A sheet-steel box on a robot's turret protects a valve control board from rain, dust and wash water, and must reach IP54. Its floor and two of its walls are one folded trough of 2 mm sheet, 200 mm wide outside and 132 mm high, with 2 mm inner bend radii; this part closes one open end. A lid with a foam gasket is pressed down on the rim all round, so the rim has to be level. The end carries no load beyond the gasket's pressure and the breaker's vibration. Cables enter elsewhere. Two ends per box and one such box per machine give 200 a year.

For a tight box the end has to follow the trough's inside without gaps and finish level with its walls. It is 196 mm wide, the trough's inner width, and 130 mm high, so standing on the 2 mm floor it ends at the same 132 mm as the folded walls. The gasket then meets one continuous rim.

Its two lower corners have a 2 mm radius to match the bends. Square corners would stand on the bend and hold the plate off the floor.

It is DC01 of 2 mm, the same as the trough, so both edges melt alike in the weld and the thin walls distort less. Laser cutting gives the close fit that a sealing weld round three sides needs. There are no holes, and both ends are the same piece. The welded box is powder coated as a whole, which covers the seams too.

The part in CadQuery (millimetres):

```python
"""Turret box end."""

import cadquery as cq

BOX_T = 2
BOX_H = 132
TURRET_BOX = (130, 200)

width = TURRET_BOX[1]

half = width / 2 - BOX_T

result = (
    cq.Workplane("XY", origin=(0, BOX_T, 0))
    .box(2 * half, BOX_H - BOX_T, BOX_T, centered=(True, False, False))
    .edges("|Z and <Y")
    .fillet(BOX_T)
)
```
